Two of these squeeze a transformer's lower yoke between them, and carry core and coils, 2.4 t together.

Datum: mid-length, the face toward the yoke, yoke mid-height.

- Coil supports rest at +70, 32 out from the face at ±109, ±421 and ±639, and press down with 11 kN each; the rail's top is at -73.
- Three tie plates at 0 and ±530 pull up with 22 kN each, through a 16 pin at mid-height and M12 bolts 30 above and below.
- Yoke rods in 16 tubes: ±160, ±480.
- Wheels, 60 tread, 72 flange, 30 wide, on 15.8 axles: ±685.
- 32 out from the face: M16 rail bolts at ±840, where welded rails scatter by 3; M12 jacks at ±770; on top, M10 bolts at ±710 and ±862.5, and 4 mm barriers with tongues 24 wide at ±265.
- Winch shackles need 25 holes near both ends.
- Welded in afterwards, as pieces of their own: 10 mm ribs between the flanges under the coil supports, blocks tapped M12 for the jacks, cheeks that carry the axles' outer ends, and an M10 nut for the earth lead under one of the top holes at ±862.5.
- 400 a year.

Coils above, rails below and bolts reachable from the side suggest a channel with its back toward the yoke. I take S355, 140 x 60 x 8, sawn to 1,760, which reaches 40 past the rail bolts. Its flanges lie at ±70, so the coil supports rest directly on it and 3 mm stay free for shims.

Standing on its bolts it carries half the mass. At mid-length 5.9 kN × 840 less 3.9 kN × 530 is 2.9 kN m. On 75 cm³ that is 38 MPa. A tie plate's pull and the pressure of its two coil supports cancel out, and only ease this. The barrier slots weaken the upper flange more: there 2.36 kN m on 49 cm³ is 48 MPa, which still leaves room for jolts.

A wheel sits inside the channel and reaches through a window of 76 x 31 in the lower flange, with its axle hole 43 below mid-height. Rail bolt holes are 22, giving 3 a side for the rails' scatter. Barrier slots are 4.4 x 36. The pin holes are reamed together with the tie plates, so that every pin bears.

The model, in build123d:

```python
"""Lower clamp."""

from build123d import *

PHASES = 3
CORE_X = -70
LIMB_PITCH = 530
CORE_STEPS = [(240, 70), (220, 118), (190, 162), (150, 200), (120, 218)]  # sheet width, stack depth
CORE_D = CORE_STEPS[-1][1]
BOARD_T = 15
TIE_BOLT_Z = 30
TIE_PIN_D = 16
LOWER_HALF = 880
CLAMP_H = 140
CLAMP_W = 60
CLAMP_T = 8
CLAMP_Y = CORE_D / 2 + BOARD_T
CLAMP_HOLE_Y = 156
ROD_N = 4
ROD_PITCH = 320
ROD_HOLE = 17
WHEEL_X, WHEEL_D, WHEEL_W, WHEEL_BORE, WHEEL_PLAY = 685, 60, 30, 16, 0.5
WHEEL_WINDOW_L, WHEEL_WINDOW_W, WHEEL_WINDOW_R = 76, WHEEL_W + 2 * WHEEL_PLAY, 5.5
FOOT_X, FOOT_HOLE, FOOT_GAP = 840, 22, 3  # on loaded wheels the gap is 2.8, so on its shims the clamp leaves them free
JACK_X = 770
DRAW_HOLE, DRAW_HOLE_Z = 25, 20  # for the winch's shackles
TONGUE_SLOT_L = 36
TONGUE_SLOT_W = 4.4
TONGUE_SLOT_R = 2
BAR_T = 5
JUMPER_X = -945
BRACE_T = 20
SUPPORT_X = 710
CLEAR = {4: 4.5, 6: 6.6, 8: 9, 10: 11, 12: 13.5, 16: 17.5, 20: 21}
SIDES = (-1, 1)


def row(count, pitch):
    return [(k - (count - 1) / 2) * pitch for k in range(count)]


ROD_HOLES = [(x, 0) for x in row(ROD_N, ROD_PITCH)]


def channel_section(height, width, wall, plane=Plane.YZ):
    """Back on the origin, open toward the plane's first axis."""
    with BuildSketch(plane) as section:
        Rectangle(width, height, align=(Align.MIN, Align.CENTER))
        with Locations((wall, 0)):
            Rectangle(width, height - 2 * wall, align=(Align.MIN, Align.CENTER), mode=Mode.SUBTRACT)
    return section.sketch


def drill(plane, spots, d, depth=None):
    """Holes in the piece being built, through or to a depth under the plane."""
    with Locations(*[plane.location * Pos(u, v) for u, v in spots]):
        if depth:
            Cylinder(d / 2, depth, align=(Align.CENTER, Align.CENTER, Align.MAX), mode=Mode.SUBTRACT)
        else:
            Hole(d / 2)


def flange_holes(xs, y=CLAMP_HOLE_Y):
    return [(s * x, y - CLAMP_Y) for x in sorted({abs(x) for x in xs}) for s in SIDES]


TIE_HOLES = [(x, s * TIE_BOLT_Z) for x in row(PHASES, LIMB_PITCH) for s in SIDES]
TIE_PIN_HOLES = [(x, 0) for x in row(PHASES, LIMB_PITCH)]
TONGUE_SLOTS = flange_holes([LIMB_PITCH / 2])
AXLE_Z = WHEEL_D / 2 - FOOT_GAP - CLAMP_H / 2
AXLE_HOLES, DRAW_HOLES = [(s * WHEEL_X, AXLE_Z) for s in SIDES], [(s * FOOT_X, DRAW_HOLE_Z) for s in SIDES]
WHEEL_WINDOWS = [(s * WHEEL_X, CLAMP_T + WHEEL_WINDOW_W / 2) for s in SIDES]
BRACE_X = JUMPER_X + (BAR_T + BRACE_T) / 2
STAND_HOLES = flange_holes([SUPPORT_X, BRACE_X - CORE_X])  # for the lead support and the jumper brace


def yoke_clamp(half, to_coils):
    """A channel with slots for the phase barriers in the flange that faces the coils: the upper one (1) or the lower (-1)."""
    with BuildPart() as part:
        extrude(channel_section(CLAMP_H, CLAMP_W, CLAMP_T), half, both=True)
        drill(Plane.XZ, TIE_HOLES, CLEAR[12])
        drill(Plane.XZ, TIE_PIN_HOLES, TIE_PIN_D)
        drill(Plane.XZ, ROD_HOLES, ROD_HOLE)
        with BuildSketch():
            with Locations(*TONGUE_SLOTS):
                RectangleRounded(TONGUE_SLOT_W, TONGUE_SLOT_L, TONGUE_SLOT_R)
        extrude(amount=to_coils * CLAMP_H, mode=Mode.SUBTRACT)
    return part.part


with BuildPart() as part:
    add(yoke_clamp(LOWER_HALF, 1))
    drill(Plane.XZ, AXLE_HOLES, WHEEL_BORE)
    drill(Plane.XZ, DRAW_HOLES, DRAW_HOLE)
    with BuildSketch():
        with Locations(*WHEEL_WINDOWS):
            RectangleRounded(WHEEL_WINDOW_L, WHEEL_WINDOW_W, WHEEL_WINDOW_R)
    extrude(amount=-CLAMP_H, mode=Mode.SUBTRACT)
    drill(Plane.XY, flange_holes([FOOT_X]), FOOT_HOLE, CLAMP_H)
    drill(Plane.XY, flange_holes([JACK_X]), CLEAR[12], CLAMP_H)
    drill(Plane.XY.offset(CLAMP_H / 2), STAND_HOLES, CLEAR[10], CLAMP_T)

result = part.part
```
